Two people lift a spraying drone by a tubular handle on each side, and this foot ties the handle's front end to the frame. Take as datum the upright M5 thread in the frame's top. That top is pocketed, and bears the foot only on a boss that reaches 6 mm round the thread and on two rims 2.5 mm wide, which start 4.8 mm from the thread's axis: one outboard of it that runs forward, and one behind it that runs inboard. The handle is a 19.05 mm tube whose end lies 17 mm behind the datum and 17 mm up; from there it rises rearward at 24°, and a 4.2 mm hole crosses it level, 11 mm from its end. The same foot carries a satellite antenna upright over the datum: a plug 7 mm long, tapering from 20 to 19.6 mm, below a 22 mm shoulder, with a 2 mm lead that leaves forward. A jerky lift of the full aircraft pulls up with 190 N. It is used outdoors and washed daily, at 20,000 pieces a year.

One A380 die casting does both jobs. A cup stands over the datum, and an M5 screw goes through its 4 mm floor before the antenna covers it. The cup's cast taper matches the antenna's plug, so it needs no boring; an M3 set screw holds the antenna, and a 4 mm hole in front lets the lead out.

Behind the cup an arch 2.8 mm thick lies over the tube. Lifting presses the tube up into the arch, so the M4 cross screw only has to keep it there. The arch is open below and the cup above, so the die opens straight up and down without a slide; only the screw and lead holes are drilled. Flats 28.6 mm apart seat the cross screw and its nut. The pull acts about 27 mm behind the M5 screw. The foot bears on the frame's two rims as far as its own edge, and tips on the line between those two points, which passes 10.5 mm ahead of the screw; so that screw sees 190 × 37.5 / 10.5 = 680 N, which is little for M5.

The model, in build123d:

```python
"""Front handle foot."""

from functools import cache
from math import acos, atan2, cos, hypot, pi, radians, sin, tan
from build123d import *

HANDLE_D = 19.05
HANDLE_RISE = 24
CAST_DRAFT = 1.5
CORE_DRAFT = 2
X, Y, Z = Vector(1, 0, 0), Vector(0, 1, 0), Vector(0, 0, 1)
CUT = Mode.SUBTRACT
SIDE = Plane.XZ  # a sketch in (x, z)
PITCH = {3: 0.5, 4: 0.7, 5: 0.8, 6: 1, 8: 1.25, 12: 1}


def rectangle(x0, x1, y0, y1, r=0):
    return [(x0, y0, r), (x1, y0, r), (x1, y1, r), (x0, y1, r)]


def bends(corners):
    """For each corner (x, y) or (x, y, radius), counterclockwise: the point, its radius, the ways in and out, and the angle turned."""
    corners = [(*c, 0)[:3] for c in corners]
    if sum(a[0] * b[1] - b[0] * a[1] for a, b in zip(corners, corners[1:] + corners[:1])) < 0:
        corners.reverse()
    points = [Vector(x, y) for x, y, _ in corners]
    for k, point in enumerate(points):
        before, after = (point - points[k - 1]).normalized(), (points[(k + 1) % len(points)] - point).normalized()
        yield point, corners[k][2], before, after, atan2(before.cross(after).Z, before.dot(after))


def around(*circles):
    """The corners of an outline that is drawn tight round circles (x, y, radius), taken counterclockwise."""
    normals = [atan2(b[1] - a[1], b[0] - a[0]) - acos((a[2] - b[2]) / hypot(b[0] - a[0], b[1] - a[1])) for a, b in zip(circles, circles[1:] + circles[:1])]
    corners = []
    for k, (x, y, r) in enumerate(circles):
        turn = (normals[k] - normals[k - 1]) % (2 * pi)
        count = 2 if r and turn > 2 else 1
        for angle in (normals[k - 1] + turn * (i + 0.5) / count for i in range(count)):
            corners.append((x + r * cos(angle) / cos(turn / count / 2), y + r * sin(angle) / cos(turn / count / 2), r))
    return corners


def arcs(corners):
    """Start, middle and end of the arc at each corner, and the angle that it turns."""
    return [(p - a * (r * tan(abs(turn) / 2)), p + (b - a).normalized() * (r / cos(turn / 2) - r) if r else p, p + b * (r * tan(abs(turn) / 2)), turn)
            for p, r, a, b, turn in bends(corners)]


def outline(corners, on=Plane.XY):
    rounds = arcs(corners)
    with BuildSketch(on) as sketch:
        with BuildLine():
            for (start, middle, end, _), following in zip(rounds, rounds[1:] + rounds[:1]):
                if (end - start).length > 1e-5:
                    ThreePointArc(start, middle, end)
                if (following[0] - end).length > 1e-5:
                    Line(end, following[0])
        make_face()
    return sketch.sketch


def pad(corners, z0, z1, draft=0, on=Plane.XY, edge=0):
    """An outline at z0, extruded to z1; it narrows by the draft, and its far edge is rounded."""
    with BuildPart() as part:
        extrude(outline(corners), abs(z1 - z0), taper=draft)
        if edge:
            fillet(part.faces().sort_by(Axis.Z)[-1].edges(), edge)
    return on.offset(z0).location * (part.part if z1 > z0 else part.part.mirror(Plane.XY))


def spun(profile, on=Plane.XY):
    """A profile (radius, height) revolved about the plane's normal."""
    with BuildPart() as part:
        revolve(outline(profile, SIDE), Axis.Z)
    return on.location * part.part


def peg(at, along, length, d, draft=0):
    """A round boss or core of diameter d at its root."""
    return spun([(0, 0), (d / 2, 0), (d / 2 - length * tan(radians(draft)), length), (0, length)], Plane(at, z_dir=along))


def hole(at, along, d, depth, **more):
    """A drilled hole; depth is that of the full diameter."""
    return {"at": Vector(at), "along": Vector(along), "d": d, "depth": depth, **more}


def tapped(at, along, size, depth):
    return hole(at, along, round(size - PITCH[size], 1), depth + 3 * PITCH[size], tap=size, tap_depth=depth, pitch=PITCH[size])


def drilled(holes):
    """What the drills, taps and reamers take out."""
    tools = []
    for h in holes:
        r = h.get("ream", h["d"]) / 2
        thread = [(h["tap"] / 2, 0), (h["tap"] / 2, h["tap_depth"]), (r, h["tap_depth"])] if "tap" in h else [(r, 0)]
        mouth = [(h["countersink"] / 2, 0), (r, h["countersink"] / 2 - r)] if "countersink" in h else thread
        tools.append(spun([(0, 0), *mouth, (r, h["depth"]), (0, h["depth"] + 0.6 * r)], Plane(h["at"], z_dir=h["along"])))
    return tools


def gate(at, out, width, depth, pull=Z):
    """Where the melt comes in: the middle of the gate's trimmed face, the way out, its sizes and the mould's pull."""
    return Vector(at), out, (width, depth), pull


def gate_stub(at, out, size, pull):
    return pad(rectangle(-1.2, 0, -size[0] / 2, size[0] / 2), -size[1] / 2, size[1] / 2, on=Plane(at, x_dir=out, z_dir=pull))


def heading(angle, rise=0):
    return Vector(cos(radians(angle)) * cos(radians(rise)), sin(radians(angle)) * cos(radians(rise)), sin(radians(rise)))


MAST_H = 24
FRONT_WAY = heading(0, HANDLE_RISE)
FRONT_POINT = Vector(9, 0, 13)
HOOD_BOLT, HOOD_FLAT, HOOD_END, MAST_SCREW = FRONT_POINT + FRONT_WAY * 20, 14.3, 38, Vector(-13.9, 0, MAST_H - 3.5)
FRONT_FOOT_HOLES = [hole((0, 0, 0), Z, 5.5, 5), hole((-16, 0, 11), X, 4, 8), hole(HOOD_BOLT + Y * HOOD_FLAT, -Y, 4.2, 2 * HOOD_FLAT + 1),
                    tapped(MAST_SCREW - X, X, 3, 6)]
FRONT_FOOT_GATE = gate((-16.1, 0, 1.5), -X, 3.5, 3)


def hood(r, x0, x1):
    """An arch of radius r about the handle's front leg, from x0 to x1 and down to the frame."""
    arch = pad(around((0, 0, r), (-r - 1.5, -40, 0), (r + 1.5, -40, 0)), -30, 60, on=Plane(FRONT_POINT, x_dir=Y, z_dir=FRONT_WAY))
    return arch & pad(rectangle(x0, x1, -20, 20), 0, 50, CORE_DRAFT)


HOOD_UNDERSIDE = pad([(17, 0), (HOOD_END + 2, 0), (HOOD_END + 2, 19), (17.5, 8)], -20, 20, on=SIDE)


@cache
def front_foot_casting():
    """A hood over the handle's front end, and a cup in which a set screw holds an antenna."""
    with BuildPart() as part:
        add(hood(12.4, 4, HOOD_END))
        add(spun([(0, 0), (16, 0), (15.6, 13, 3), (13, MAST_H), (0, MAST_H)]))
        add([gate_stub(*FRONT_FOOT_GATE), pad(rectangle(HOOD_BOLT.X - 5, HOOD_BOLT.X + 5, -HOOD_FLAT - 0.12, HOOD_FLAT + 0.12), 9, HOOD_BOLT.Z + 5, 0.6)])
        add([peg((0, 0, MAST_H), Z, 8, 22.6, -CORE_DRAFT), peg((0, 0, MAST_H + 6), -Z, MAST_H + 2, 20.3, CAST_DRAFT),
             hood(HANDLE_D / 2 + 0.05, 12.2, HOOD_END + 5), HOOD_UNDERSIDE], mode=CUT)
    return part.part


with BuildPart() as part:
    add(front_foot_casting())
    add(drilled(FRONT_FOOT_HOLES), mode=CUT)

result = part.part
```
